This ring is the fixed half of a robot joint's output bearing. Heights run forward from its rear face.

- 44 crossed rollers, 6 × 5.8 mm, run on an 85 mm circle at height 8.2, preloaded by 0.003 mm. The inner ring's shoulders are 84 mm across.
- Rollers enter through the side. A 9 mm plug closes the way; its 11 mm head seats 53.4 mm from the axis. A 3 × 16 mm pin, parallel to the axis at radius 50.5, locks it removably.
- A thin gear's rim seats on the rear face, with an 89 mm pilot 1.5 mm long, a 92 × 1 mm O-ring and four M3 screws on a 102 mm circle, reaching 5.2 mm in.
- Twelve M4 through-bolts share that circle. The host's register is 110 mm.
- An 85 × 94 × 5 mm lip seal sits in front.
- Tilting moment 232 N m, or 0.7 kN on the worst roller.
- Height at most 23 mm; 5,000 a year.

Roller contact asks for a hard track, while the threads want soft steel. I take 100Cr6, forged and turned, drilled and tapped soft, with only the raceway hardened.

The raceway is a 90° groove with a 1 mm wide relief at its point for the grinding wheel. The plug is pinned in before grinding, so the rollers cross no step. The way in lies midway between two bolts, where there is most metal.

Radially the ring is tight: 1.8 mm remains between the bottom of the relief and the bolt holes. The 86 mm bore leaves 1 mm to the inner ring's shoulders.

The pilot bore is 1.8 mm deep, 0.3 more than the pilot, so the rim seats on the face. The O-ring groove is 0.8 mm deep and squeezes the cord by 20%. The pin's hole continues at 2.8 mm through the ring, so a punch can drive the pin out. The ring is 20.5 mm high, with the seal sunk 1 mm.

The part in build123d (millimetres):

```python
"""Outer ring. z = 0 is the face under the flexspline's rim; the loading hole lies on +x."""

import math
from build123d import *

EDGE = 0.3  # broken edges and lead-ins of pilots
LEAD_IN = 0.5  # depth of the cut that breaks the edge of the plug's hole; the chamfer itself is EDGE
RING_LEAD = 0.4
LEAD_ANGLE = 30
MOUTH, DEBURR = 0.2, 0.1  # countersinks of tapped or reamed holes, and of bolt holes
DRILL_POINT = 140
PITCH = {3: 0.5, 4: 0.7}  # metric coarse threads
CLEARANCE = {3: 3.4, 4: 4.5}
BOLT = 4
BODY_D = 110  # h7
BODY_PCD, BODY_HOLES = 102, 12
RIM_T = 3.3
PILOT_D, PILOT_H = 89, 1.5  # H5/js5, a push fit that centres the rim in the outer ring
RIM_SCREW, RIM_SCREW_AT = 3, 15
RIM_SCREWS = 4
RIM_THREAD_L = 7
OUTER_W = 20.5
ROLLER_PCD = 85
ROLLER_D = 6
ROLLER_PRELOAD = 0.003  # across a roller: each pair of rings is gauged, and gets the grade of roller that gives it
RING_GAP = 1  # between the rings' shoulders
OUTER_BORE = ROLLER_PCD + RING_GAP
INNER_D = ROLLER_PCD - RING_GAP
VEE = (ROLLER_D - ROLLER_PRELOAD) / math.sqrt(2)  # from the rollers' centre to the point of each 90 degree raceway
RELIEF_W, RELIEF_DEPTH = 1, 0.2  # run-out for the wheel at that point
PILOT_DEPTH = PILOT_H + 0.3  # the rim seats on the ring's face, not on the pilot's end
PLUG_D, PLUG_AT = 9, 165
PLUG_SEAT = 53.4
PLUG_SEAT_D = 11.5
PIN_D, PIN_L, PIN_R = 3, 16, 50.5  # ISO 8734
PIN_HOLE_L, PIN_DRILL = PIN_L + 0.5, 2.8  # the drill goes on through the ring, so that a punch can drive the pin out
SEAL_D, SEAL_SUNK = 94, 1
SEAL_W, SEAT_R = 5, 0.6
GROOVE_W = 1.5
GROOVE_DEPTH = 0.8
RIM_ORING_D = 92
RACE_Z = 11.5
OUTER_RACE_Z = RACE_Z - RIM_T


def corners(sketch, *points):
    """The corners of a section that lie at these points."""
    return [sketch.vertices().sort_by_distance((*point, 0))[0] for point in points]


def seal_lead(radius, z, size):
    """Both corners of a seal's lead-in at the front end of a round face, the one on the end face first. size: + in a bore, - outside."""
    return [(radius + size, z), (radius, z - abs(size) / math.tan(math.radians(LEAD_ANGLE)))]


def raceway(side, z):
    """A 90 degree groove with its relief, as (radius, z) from the rear shoulder to the front one. side: 1 outer ring, -1 inner ring."""
    half = [(RING_GAP / 2, VEE - RING_GAP / 2), (VEE - RELIEF_W / 2, RELIEF_W / 2), (VEE + RELIEF_DEPTH, RELIEF_W / 2)]
    return [(ROLLER_PCD / 2 + side * out, z + way * along) for way in (-1, 1) for out, along in half[::-way]]


def drill_depth(size, thread_l):
    return thread_l + 2 * PITCH[size]


def blind_hole(size, depth, drill_d, drilled):
    """The room of a tapped or reamed hole, down from z = 0, with its countersink and the drill's point."""
    point = drill_d / 2 / math.tan(math.radians(DRILL_POINT / 2))
    with BuildPart() as hole:
        with BuildSketch(Plane.XZ):
            Polygon((0, 0), (0, -drilled - point), (drill_d / 2, -drilled), (drill_d / 2, -depth), (size / 2, -depth),
                    (size / 2, -MOUTH), (size / 2 + MOUTH, 0), align=None)
        revolve(axis=Axis.Z)
    return hole.part


def tapped_hole(size, thread_l):
    return blind_hole(size, thread_l, size - PITCH[size], drill_depth(size, thread_l))


bore, seal_floor = OUTER_BORE / 2, OUTER_W - SEAL_SUNK - SEAL_W
with BuildPart() as ring:
    with BuildSketch(Plane.XZ) as section:
        Polygon((PILOT_D / 2, 0), (BODY_D / 2, 0), (BODY_D / 2, OUTER_W), *seal_lead(SEAL_D / 2, OUTER_W, RING_LEAD),
                (SEAL_D / 2, seal_floor), (bore, seal_floor), *reversed(raceway(1, OUTER_RACE_Z)), (bore, PILOT_DEPTH), (PILOT_D / 2, PILOT_DEPTH), align=None)
        chamfer(corners(section, (PILOT_D / 2, 0), (BODY_D / 2, 0), (BODY_D / 2, OUTER_W), (bore, seal_floor), (bore, PILOT_DEPTH)), EDGE)
        fillet(corners(section, (SEAL_D / 2, seal_floor)), SEAT_R)
        with Locations((RIM_ORING_D / 2, 0)):
            Rectangle(GROOVE_W, GROOVE_DEPTH, align=Align.MIN, mode=Mode.SUBTRACT)
    revolve(axis=Axis.Z)
    with Locations((0, 0, OUTER_W)):
        with PolarLocations(BODY_PCD / 2, BODY_HOLES, start_angle=-PLUG_AT):
            CounterSinkHole(CLEARANCE[BOLT] / 2, CLEARANCE[BOLT] / 2 + DEBURR, counter_sink_angle=90)
    with PolarLocations(BODY_PCD / 2, RIM_SCREWS, start_angle=RIM_SCREW_AT - PLUG_AT):
        add(tapped_hole(RIM_SCREW, RIM_THREAD_L), rotation=(180, 0, 0), mode=Mode.SUBTRACT)
    with Locations(Location((BODY_D / 2, 0, OUTER_RACE_Z), (0, 90, 0))):
        CounterBoreHole(PLUG_D / 2, PLUG_SEAT_D / 2, BODY_D / 2 - PLUG_SEAT, depth=(BODY_D - INNER_D) / 2)
    with Locations(Location((PLUG_SEAT, 0, OUTER_RACE_Z), (0, 90, 0))):
        CounterSinkHole(PLUG_D / 2, PLUG_D / 2 + EDGE, depth=LEAD_IN, counter_sink_angle=90)
    with Locations(Location((PIN_R, 0, 0), (180, 0, 0))):
        CounterSinkHole(PIN_D / 2, PIN_D / 2 + MOUTH, depth=PIN_HOLE_L, counter_sink_angle=90)
        Hole(PIN_DRILL / 2)

result = ring.part
```
